The stem carries a gripper head and slides 50 mm into a tube. Datum: its tail end, counted towards the head.

- Guide bush: 15.03 mm bore, with two opposite keys 2.4 mm wide that reach in to 6.6 mm from the axis. It covers 10.5 to 26.1 mm with the stem out, 60.5 to 76.1 mm with it in.
- Tail nut: M12 × 0.75 up to 5 mm, then a 15 mm recess to 6.5 mm.
- Spring: 9 mm outside, 64 mm long when solid. Its fixed end lies 50 mm behind the datum with the stem out, and at the datum with it in.
- Head: its foot is at 89 mm, with a 10 × 14 mm socket, corners R3, 8.5 mm deep, its sides at 45° to the keys. An M6 screw reaches back to 85 mm.
- Loads: 150 N sideways at 139 mm, 7 N m of twist, 400 N of pull.
- Air behind the stem must escape.
- 600 a year, in lint.

The side load is worst at the bush's mouth, 26 mm from the tail with the stem out: 150 × 113 mm = 17 N m. A 14.92 mm stem with a 9.4 mm spring pocket and both grooves has about 247 mm³ there, so it sees 69 MPa. 7075-T6 leaves ample margin. It is turned, milled and hard anodised to run in the bush.

The pocket is 77 mm deep, 13 mm more than the solid spring. The two grooves are 2.5 mm wide and 1 mm deep, and flare at the tail to lead in the keys. Twist puts about 45 MPa on their flanks.

At the tail, the wall between pocket and thread relief is 0.8 mm, and 400 N gives 16 MPa. At the head, a 9.9 × 13.9 mm tang, 8 mm high, sets the angle, while a 16.5 mm shoulder takes the clamping force. A 1.5 mm hole through one groove lets the pocket breathe.

The model, in CadQuery:

```python
"""Stem."""

from math import radians, tan
import cadquery as cq

EDGE = 0.3  # edge break and lead-in
LEAD_IN = 0.5
PITCH = {3: 0.5, 4: 0.7, 5: 0.8, 6: 1}  # ISO metric coarse
FINE_RELIEF = 1.5
DRILL_POINT = 140
SHANK_L = 75
COLLAR_L = 8
SEAT_Z = 6
TRAVEL = 50
STEM_D = 14.92  # 14.96 after hard anodising
STEM_OUT = 62
BODY_Z = SHANK_L + COLLAR_L + STEM_OUT
STEM_Z = SEAT_Z + TRAVEL
STEM_L = BODY_Z - STEM_Z
SHOULDER_D, SHOULDER_L = 16.5, 7
GROOVE_W, GROOVE_DEPTH, GROOVE_GAP = 2.5, 1, 2  # a second groove, on the far side
GROOVE_TURN = -135
GROOVE_END = STEM_L - SHOULDER_L - GROOVE_GAP - GROOVE_W / 2  # the centre of its round end
GROOVE_FLARE = 1  # length of the lead-in for the keys
TAIL_THREAD, TAIL_L, TAIL_RELIEF_D = 12, 5, 11  # M12 x 0.75
TANG_W, TANG_L, TANG_R, TANG_H, TANG_PLAY = 10, 14, 3, 8, 0.1  # centres and clocks the head; the coats take two thirds of the play
STEM_THREAD = 13.5
POCKET_D, POCKET_DEPTH = 9.4, 77
VENT_D, VENT_AT = 1.5, 74  # the shank breathes through the floor of the far groove


def turned(points):
    """A round piece from its half section (radius, z)."""
    return cq.Workplane("XZ").polyline(points).close().revolve(360, (0, 0, 0), (0, 1, 0))


def drilled(d, depth):
    """The room that a drill leaves under z = 0."""
    point = d / 2 / tan(radians(DRILL_POINT / 2))
    return turned([(0, 0), (0, -depth - point), (d / 2, -depth), (d / 2, 0)])


def tap_drill_depth(d, depth):
    return depth + 2 * PITCH[d]


def tapped(d, depth):
    """The room of a blind tapped hole under z = 0."""
    thread_room = cq.Workplane("XY").circle(d / 2).extrude(-depth)
    return drilled(d - PITCH[d], tap_drill_depth(d, depth)).union(thread_room)


r, thread, relief, pocket, shoulder = STEM_D / 2, TAIL_THREAD / 2, TAIL_RELIEF_D / 2, POCKET_D / 2, SHOULDER_D / 2
step, run_out, flank = STEM_L - SHOULDER_L, TAIL_L - FINE_RELIEF, GROOVE_W / 2

stem = turned([
    (pocket + EDGE, 0), (relief, 0), (thread, thread - relief), (thread, run_out), (relief, run_out), (relief, TAIL_L), (r - EDGE, TAIL_L), (r, TAIL_L + EDGE),
    (r, step), (shoulder - EDGE, step), (shoulder, step + EDGE), (shoulder, STEM_L), (0, STEM_L), (0, POCKET_DEPTH), (pocket, POCKET_DEPTH), (pocket, EDGE)])

tang = (
    cq.Workplane("XY", origin=(0, 0, STEM_L))
    .rect(TANG_W - TANG_PLAY, TANG_L - TANG_PLAY)
    .extrude(TANG_H)
    .edges("|Z").fillet(TANG_R)
    .faces(">Z").edges().chamfer(LEAD_IN)
    .rotate((0, 0, 0), (0, 0, 1), -GROOVE_TURN)
)
stem = stem.union(tang).cut(tapped(6, STEM_THREAD).translate((0, 0, STEM_L + TANG_H)))

flare = (
    cq.Workplane("YZ", origin=(r, 0, 0))
    .polyline([(-flank - EDGE, TAIL_L), (flank + EDGE, TAIL_L), (flank, TAIL_L + GROOVE_FLARE), (-flank, TAIL_L + GROOVE_FLARE)])
    .close()
    .extrude(-GROOVE_DEPTH)
)
groove = (
    cq.Workplane("YZ", origin=(r, 0, 0))
    .center(0, (TAIL_L + GROOVE_END) / 2)
    .slot2D(GROOVE_END - TAIL_L + GROOVE_W, GROOVE_W, 90)
    .extrude(-GROOVE_DEPTH)
    .union(flare)
)
stem = stem.cut(groove).cut(groove.rotate((0, 0, 0), (0, 0, 1), 180))

vent = cq.Workplane("YZ", origin=(-r, 0, VENT_AT)).circle(VENT_D / 2).extrude(r)
result = stem.cut(vent)
```
